Eight leads cross the floor of a robot's base and rise through its turning waist joint. This part keeps them off the belt drive above and holds them where their twist begins.

Datum: waist axis at x = y = 0, bench at z = 0, in mm.

- Leads lie on a floor at z 2.5 and come from x −118. At y 32, 26.5, 19, 8.5, −8.5, −19, −26.5, −32 their diameters are 3.6, 3.2, 3.6, 4, 4.2, 3.5, 3.5, 4.2.
- They rise into a sleeve of 16.6 bore, mouth at z 14, which turns ±170°.
- Above them turn a 42 mm pulley on the waist axis, underside z 14.7, and a motor pulley at x −90, underside z 13.9. The motor's 8 mm shaft reaches down to z 4 and shifts 3 mm along x for belt tension.
- The deck's underside is at z 26, with M3 threads at (−60, 0) and (−42, 0). Belt runs pass 12 mm or more either side of them.
- The bay is 68 wide from x −90 to −58.
- Dry, indoors; 200 a year.

The part is a roof, two combs, a shaft guard and a funnel in one piece. Sintered PA12 makes that without a mould, which 200 a year would hardly repay, and it is kind to cable jackets.

- The roof is 2 mm thick, at z 7 to 9, under the belt and the motor's pulley.
- Two combs, each 7 mm long, have a slot for every lead. Each slot is 0.4 mm narrower than its lead, so it grips without ties. The slots open downward, so the leads are pressed in from below once the guide is in place.
- A thin collar surrounds the motor shaft down to z 3, below the shaft's end. Its opening is a slot with 3 mm of travel, so the motor can still be shifted.
- Under the 42 mm pulley lies a 56 mm disc with a 19 mm hole. The hole's lower edge has a 3.5 mm radius, over which the leads turn up into the sleeve.
- Two 9 mm legs stand between the belt runs and take long M3 screws up into the deck.

The model, in build123d:

```python
"""Harness guide. Roofs the leads off from the J1 belt, pulleys and shafts, and leads them into the sleeve by a bell mouth.
Two combs grip each of them before it twists."""

import math
from typing import NamedTuple
from build123d import *

class Servo(NamedTuple):
    """An AC servo motor: face at z = 0, shaft toward +z, sockets on its +x side."""
    name: str
    frame: float
    lengths: tuple  # case, brake, encoder
    flange: float
    pilot: tuple  # diameter, height
    pcd: float
    screw: float
    shaft: tuple  # diameter, length
    flat: float  # length of the flat on the shaft's end
    socket: tuple  # height, width
    sockets: tuple  # (y, z) of the power and of the encoder socket, or of the flying leads' outlets
    grams: tuple  # case, rotor, brake, encoder


SERVO_40 = Servo("AC servo motor 200 V 100 W 0.32 N m 1.1 A, 40 mm frame, 24 V brake, 17 bit absolute encoder", 40, (48, 34, 19), 5, (30, 3), 46, 4, (8, 22), 17, (7, 10), ((6, -96), (-6, -96)), (330, 80, 190, 40))
DECK_Z = (26, 34)
FLOOR_RECESS = 2.5
J1_MOTOR_X = -90
SLOT_TRAVEL = 3
GUIDE_COMBS, GUIDE_HALF, GUIDE_Z, GUIDE_LEGS, GUIDE_PINCH = ((-103, -96), (-50, -43)), (30, 36), (3, 7, 9), [(-60, 0), (-42, 0)], 0.4
GUARD, GUARD_TOP = (56, 19), 13  # outside and mouth of the guard under the J1 pulley
POWER = (4.2, "#e06a10 rubber")  # J1 to J3: 4 x 0.25 mm2 of 1.05 and 2 x 0.14 mm2 of 0.85, which pack into 3.0
WRIST_POWER = (3.6, POWER[1])  # J4, J5: 4 x 0.14 mm2 and 2 x 0.08 mm2 of 0.7, which pack into 2.4
J6_POWER = (3.2, POWER[1])  # 4 x 0.14 mm2
BUS = (3.5, "#585c64 rubber")
TOOL_LEAD = (3.5, "grey rubber")
AIR_TUBE = (4, "#3070c8 plastic")
LANE = 4.2
FLOOR_Z = FLOOR_RECESS + LANE / 2 + 0.1


class Trunk(NamedTuple):
    """A lead's place along the harness."""
    kind: tuple
    floor: tuple  # its heading from J1, and its y on the base's floor
    j1: float  # its angle in the J1 sleeve
    lane: float
    layer: int
    j4: float = None  # its angle in the J4 sleeve


TRUNK = {
    "J4 power": Trunk(WRIST_POWER, (75, 32), 22.5, 1.5, 1),
    "J6 power": Trunk(J6_POWER, (105, 26.5), 67.5, 0.5, 1, 342),
    "J5 power": Trunk(WRIST_POWER, (135, 19), 112.5, -0.5, 1, 54),
    "air": Trunk(AIR_TUBE, (165, 8.5), 157.5, -1.5, 1, 126),
    "J3 power": Trunk(POWER, (195, -8.5), 202.5, -1.5, -1),
    "tool": Trunk(TOOL_LEAD, (225, -19), 247.5, -0.5, -1, 198),
    "bus": Trunk(BUS, (255, -26.5), 292.5, 0.5, -1, 270),
    "J2 power": Trunk(POWER, (285, -32), 337.5, 1.5, -1),
}
PITCH = {2.5: 0.45, 3: 0.5, 4: 0.7, 5: 0.8, 8: 1.25}
CLEARANCE = {2.5: 2.9, 3: 3.4, 4: 4.5, 5: 5.5, 8: 9}
POINT_ANGLE = 140
WAYS = {"+X": (1, 0, 0), "-X": (-1, 0, 0), "+Y": (0, 1, 0), "-Y": (0, -1, 0), "+Z": (0, 0, 1), "-Z": (0, 0, -1)}


class Holes(NamedTuple):
    """Like holes in the face that looks toward `face` at `level`; points give the two other coordinates."""
    face: str
    level: float
    points: list
    d: float
    depth: float
    kind: str = "drill"  # or tap, ream
    blind: bool = False
    seat: tuple = None  # counterbore: diameter, depth
    sink: float = 0
    point: float = POINT_ANGLE

    @property
    def drilled(self):
        """Depth of the drill's full diameter."""
        return self.depth + self.blind * {"tap": 1.5 * PITCH.get(self.d, 0) + 0.25, "ream": 1, "drill": 0}[self.kind]

    @property
    def drill(self):
        return round(round(self.d, 1) - {"tap": PITCH.get(self.d, 0), "ream": 0.2, "drill": 0}[self.kind], 2)

    def mouths(self, down=0.0):
        k = "XYZ".index(self.face[1])
        return [Vector(*p[:k], self.level, *p[k:]) - Vector(WAYS[self.face]) * down for p in self.points]

    def places(self, down=None):
        """Where the screws' heads bear."""
        down = (self.seat[1] if self.seat else 0) if down is None else down
        return [Location(Plane(p, z_dir=WAYS[self.face])) for p in self.mouths(down)]

    def threads(self):
        return [{"male": False, "d": self.d, "pitch": PITCH[self.d], "from": list(a), "to": list(b)} for a, b in zip(self.mouths(), self.mouths(self.depth))]


def cut_holes(*groups):
    """Drills, taps, reams, counterbores and countersinks the part that is being built."""
    for holes in groups:
        r, core = holes.d / 2, holes.drill / 2
        section = [(0, 0), (r, 0), (r, holes.depth)]
        if holes.seat:
            section[1:2] = [(holes.seat[0] / 2, 0), (holes.seat[0] / 2, holes.seat[1]), (r, holes.seat[1])]
        if holes.sink:
            section[1:2] = [(holes.sink / 2, 0), (r, holes.sink / 2 - r)]
        if holes.blind and holes.kind != "drill":
            section += [(core, holes.depth), (core, holes.drilled)]
        section.append((0, holes.drilled + holes.blind * core / math.tan(math.radians(holes.point / 2))))
        tool = Solid.revolve(Face(Wire.make_polygon([(x, 0, -z) for x, z in section])), 360, Axis.Z)
        with Locations(*holes.places(0)):
            add(tool, mode=Mode.SUBTRACT)


def upright(outline, z0, z1, mode=Mode.ADD, taper=0):
    """Extrudes an outline in x and y from z0 to z1."""
    return extrude(Plane.XY.offset(z0) * outline, amount=abs(z1 - z0), dir=(0, 0, z1 - z0), mode=mode, taper=taper)


def along(outline, x0, x1, mode=Mode.ADD):
    """Extrudes an outline in y and z from x0 to x1."""
    return extrude(Plane.YZ.offset(x0) * outline, amount=abs(x1 - x0), dir=(x1 - x0, 0, 0), mode=mode)


def rect(u0, u1, v0, v1, r=0):
    with BuildSketch() as outline:
        with Locations(((u0 + u1) / 2, (v0 + v1) / 2)):
            RectangleRounded(abs(u1 - u0), abs(v1 - v0), r) if r else Rectangle(abs(u1 - u0), abs(v1 - v0))
    return outline.sketch


def discs(d, *centres):
    with BuildSketch() as outline:
        with Locations(*(centres or [(0, 0)])):
            Circle(d / 2)
    return outline.sketch


def slots(width, angle, travel, *centres):
    with BuildSketch() as outline:
        with Locations(*centres):
            SlotCenterToCenter(travel, width, rotation=angle)
    return outline.sketch


GUIDE_HOLES = Holes("-Z", GUIDE_Z[0], GUIDE_LEGS, CLEARANCE[3], DECK_Z[0] - GUIDE_Z[0], seat=(6.2, 3))


def up(z, turn=0.0):
    return Pos(0, 0, z) * Rot(0, 0, turn)


def down(z, turn=0.0):
    return up(z, turn) * Rot(180, 0, 0)


(low, roof, top), (rear, _), (_, front), shaft = GUIDE_Z, *GUIDE_COMBS, (J1_MOTOR_X, 0)
with BuildPart() as guard:
    upright(discs(GUARD[0]), top, GUARD_TOP)
    upright(discs(GUARD[1]), top, GUARD_TOP, Mode.SUBTRACT)
    fillet(guard.faces().sort_by(Axis.Z)[0].inner_wires()[0].edges(), GUARD_TOP - top - 0.5)
with BuildPart() as guide:
    add(guard.part)
    upright(rect(rear, -GUARD[1] - 1, -GUIDE_HALF[0], GUIDE_HALF[0]), roof, top)
    upright(rect(front, -GUARD[1] - 1, -GUARD[1], GUARD[1]), top, GUARD_TOP)
    for x0, x1 in GUIDE_COMBS:
        upright(rect(x0, x1, -GUIDE_HALF[1], GUIDE_HALF[1], 1), low, top)
    upright(slots(SERVO_40.shaft[0] + 3.8, 0, SLOT_TRAVEL, shaft), low, roof)
    upright(discs(9, *GUIDE_LEGS), low, DECK_Z[0])
    upright(slots(SERVO_40.shaft[0] + 2, 0, SLOT_TRAVEL, shaft), low, top, Mode.SUBTRACT)
    for (d, _), (_, y), *_ in TRUNK.values():
        along(slots(d - GUIDE_PINCH, 90, 2 * (FLOOR_Z + GUIDE_PINCH / 2), (y, 0)), rear, 0, Mode.SUBTRACT)
    cut_holes(GUIDE_HOLES)

result = guide.part
```
